- Job: carry a tool length setter out in front of a router's column, where the spindle can lower a tool onto it.
- Datum: the setter's axis, at the underside of its foot.
- Setter: foot 70 x 44 x 8, 0.6 kg, two M5 x 16 screws 28 to either side.
- Behind it is a 20 mm steel bracket plate. Its face, carried up to datum height, is 279 back and leans 4.5° from upright, coming nearer further down. The plate itself ends 1 below the datum.
- A 10 mm rib stands on the centre line below, from the bracket to 40 in front of the datum. It is 15 deep at that front end, and 170 deep from 130 behind the datum to the bracket.
- Each touch presses down with up to 10 N, and the setter must not sink by a hundredth or two.
- Chips and dust fall on it. 30 a year.

Stiffness matters here, because any sinking goes straight into the measured tool length. A 10 mm plate by itself, 80 wide and 278 long, would dip 10 x 278³ / (3 x 210,000 x 6667) = 0.05 mm. So it is welded along the rib, which does the bending work, and the plate only has to be a firm seat.

The width of 80 leaves 5 beside the setter's foot. In front it ends at 40, with the rib. At the back it is cut square: its lower edge meets the leaning bracket, and above it a gap opens, 0.7 at the bracket's top edge, which the weld fills. The shelf's top stands 1 above that edge.

The screws have 8 mm left below the setter's foot, so they end inside the 10 mm plate. At 28 from the middle they also miss the rib. Laser-cut S235, with two holes tapped M5.

The model, in FreeCAD:

```python
"""Setter shelf. z = 0 is its underside; the setter's foot stands on its top, z = 10."""

import math

import FreeCAD as App
import Part
from FreeCAD import Vector


def grid(xs, ys):
    return [(x, y) for x in xs for y in ys]


def row(count, pitch):
    return [(k - (count - 1) / 2) * pitch for k in range(count)]


def tan(angle):
    return math.tan(math.radians(angle))


TOOL_Y = -350
PAD_T = 24.5
BRIDGE_Y = 340
BASE_Z = 65
BASE_TUBE = (150, 150, 8)
BASE_TOP = BASE_Z + BASE_TUBE[1]
BEAM_D = 500
BEAM_Z = 2578
SKIN = 10
COLUMN_X, NECK_W, LEAN = 1065, 430, 4.5
COLUMN_Z0, COLUMN_Z1 = BASE_TOP + 2 * PAD_T, BEAM_Z - 2 * PAD_T
SPREAD = (COLUMN_Z1 - COLUMN_Z0) * tan(LEAN)
NECK = (COLUMN_X + SKIN, COLUMN_X + NECK_W - SKIN, SKIN - BEAM_D / 2, BEAM_D / 2 - SKIN, COLUMN_Z1)
HEEL = (NECK[0], NECK[1] + SPREAD, NECK[2] - SPREAD, NECK[3] + SPREAD, COLUMN_Z0)
MAGAZINE_Z = 742
BRACKET_T = 20
SETTER_W = 80
SETTER_SCREWS = grid(row(2, 56), (0,))
SETTER_SHELF_T = 10


def bracket_face(z):
    """The y of the bracket plate's leaning face at height z above the floor, measured from the setter's axis."""
    return BRIDGE_Y + HEEL[2] + (z - COLUMN_Z0) * tan(LEAN) - (SKIN + BRACKET_T) / math.cos(math.radians(LEAN)) - TOOL_Y


t = SETTER_SHELF_T
holes = [(5, SETTER_SCREWS)]

length = bracket_face(MAGAZINE_Z - SETTER_SHELF_T) + SETTER_W / 2
piece = Part.makeBox(SETTER_W, length, t, Vector(-SETTER_W / 2, -SETTER_W / 2, 0))
for d, centres in holes:
    for x, y in centres:
        piece = piece.cut(Part.makeCylinder(d / 2, t + 2, Vector(x, y, -1)))

result = piece
Part.show(result)
```
